A tilting head hangs on a glass cube by a three-part barrel hinge, and this is the fixed middle part, bonded to the glass. From its centre on the hinge axis (x along it, y rearward, z up), the glass lies at z −4.6, free for a 0.1 mm bond from y −1.2 to the light path at y 5.8; the head's 7.4 mm round knuckles begin at x ±10, its floor behind y 3.8 lies at z 1.9 and dips 8.4 degrees, and at 90 degrees open each knuckle brings a stop face to z −0.5, ending at y 3.67, with room to x ±13.3. Two bushes (5 mm seats, 2.4 mm long, flanges 6 × 0.25 mm) carry the shafts, a 4.9 mm cam slides inside on an upright 2 × 6 mm dowel at x 3.75, y 0.6, its 4.6 mm spring pushes 36 N on a seat at x −5.9, and the stop takes 0.5 N m; 1,000 a year.

The bond decides the foot. It fills the strip from the bevel to 0.5 mm short of the light, 19.4 × 6.5 mm, so 0.5 N m gives 500/137 = 3.7 MPa.

The length of 19.4 mm leaves 0.1 mm of end play beside the two flanges. A 5 mm seat runs in from each end, leaving 1.2 mm of barrel wall; between the seats a 0.8 mm web with a vent hole carries the spring.

Behind the barrel, a heel ends in two wings that reach x ±11.8. They start 3.1 mm from the axis, just clear of the bush flanges, and meet the head's stop faces at 3.4 mm: 147 N. If one wing takes it all, its root sees about 340 MPa, so the part is 7075-T6. The wings' tops stop at z 1.1, which clears the head when it dips.

It's milled from 12 mm square bar, each end in turn and then the foot with its dowel hole, tumbled and anodised.

CAD program (build123d, mm):

```python
"""Middle knuckle."""

import math
from build123d import *

CUBE = 40
BOND = 0.1  # toughened UV acrylate on silane primer under the hinge foot, cured in a jig that levels the head
AXIS_Z = 44.6
BARREL_D = 7.4
NOTCH_W = 20
KNUCKLE_GAP = 0.3
LEAD_IN = 0.3
KNUCKLE_EDGE = 0.2
MIDDLE_EDGE_FROM = 70
MIDDLE_EDGE_TO = 235
FOOT_FRONT, FOOT_BLEND = -1.2, 1
FOOT_REAR = 5.3
WING_FRONT, WING_X, WING_Z, WING_TOP = 3.1, 11.8, -0.5, 1.1  # open stops at both ends of the heel
SEAT_D, SEAT_DRILL, SEAT_RUN_OUT = 5, 4.8, 0.5  # in the middle knuckle
WEB_X, WEB_T, WEB_HOLE = -5.9, 0.8, 2.5  # the spring's seat
KEY_AT = (3.75, 0.6)
KEY_D = 2
BARREL_R = BARREL_D / 2
FOOT_Z = CUBE + BOND - AXIS_Z
KNUCKLE_L = NOTCH_W - 2 * KNUCKLE_GAP
UP = (Align.CENTER, Align.CENTER, Align.MIN)
DOWN = (Align.CENTER, Align.CENTER, Align.MAX)


def tangent_from(y, z, side):
    """Where a line from (y, z) touches the barrel."""
    angle = math.atan2(z, y) + side * math.acos(BARREL_R / math.hypot(y, z))
    return BARREL_R * math.cos(angle), BARREL_R * math.sin(angle)


def barrel_edge(x, outward, size, start, end):
    """What a chamfer takes off the barrel's end at x, between two angles from the rear."""
    with BuildPart() as edge:
        with BuildSketch(Plane.XY.rotated((start, 0, 0))):
            with BuildLine():
                Polyline((x + outward * size, BARREL_R - 2 * size), (x + outward * size, BARREL_R + size), (x - outward * 2 * size, BARREL_R + size), close=True)
            make_face()
        revolve(axis=Axis.X, revolution_arc=end - start)
    return edge.part


toe = (FOOT_FRONT, -math.sqrt(BARREL_R**2 - FOOT_FRONT**2))
heel = (FOOT_REAR, WING_Z)
shoulder = tangent_from(*heel, 1)
with BuildPart() as knuckle:
    # Barrel, foot and heel, out to the ends of the wings
    with BuildSketch(Plane.YZ) as section:
        with BuildLine():
            Polyline(toe, (FOOT_FRONT, FOOT_Z), (FOOT_REAR, FOOT_Z), heel, shoulder)
            ThreePointArc(shoulder, (-BARREL_R, 0), toe)
        make_face()
        fillet(section.vertices().sort_by_distance((*toe, 0))[0], FOOT_BLEND)
    extrude(amount=WING_X, both=True)

    # Each end: the wing, whose underside stops the open head, is left standing; seat of the bush
    for side, floor in ((-1, WEB_X - WEB_T), (1, WEB_X)):
        end, depth = side * KNUCKLE_L / 2, KNUCKLE_L / 2 - side * floor
        with BuildSketch(Plane.YZ.offset(end)):
            Circle(2 * BARREL_D)
            with Locations((WING_FRONT, WING_Z)):
                Rectangle(BARREL_R, WING_TOP - WING_Z, align=(Align.MIN, Align.MIN), mode=Mode.SUBTRACT)
        extrude(amount=side * WING_X, mode=Mode.SUBTRACT)
        add(barrel_edge(end, side, KNUCKLE_EDGE, MIDDLE_EDGE_FROM, MIDDLE_EDGE_TO), mode=Mode.SUBTRACT)
        with Locations(Location((end, 0, 0), (0, side * 90, 0))):
            Cylinder(SEAT_DRILL / 2, depth, align=DOWN, mode=Mode.SUBTRACT)
            Cylinder(SEAT_D / 2, depth - SEAT_RUN_OUT, align=DOWN, mode=Mode.SUBTRACT)
            Cone(SEAT_D / 2, SEAT_D / 2 + LEAD_IN / 2, LEAD_IN / 2, align=DOWN, mode=Mode.SUBTRACT)

    # Vent in the web, and the dowel's hole
    with Locations(Plane.YZ):
        Cylinder(WEB_HOLE / 2, KNUCKLE_L, mode=Mode.SUBTRACT)
    with Locations((*KEY_AT, FOOT_Z)):
        Cylinder(KEY_D / 2, -FOOT_Z, align=UP, mode=Mode.SUBTRACT)
        Cone(KEY_D / 2 + LEAD_IN / 2, KEY_D / 2, LEAD_IN / 2, align=UP, mode=Mode.SUBTRACT)

result = knuckle.part
```
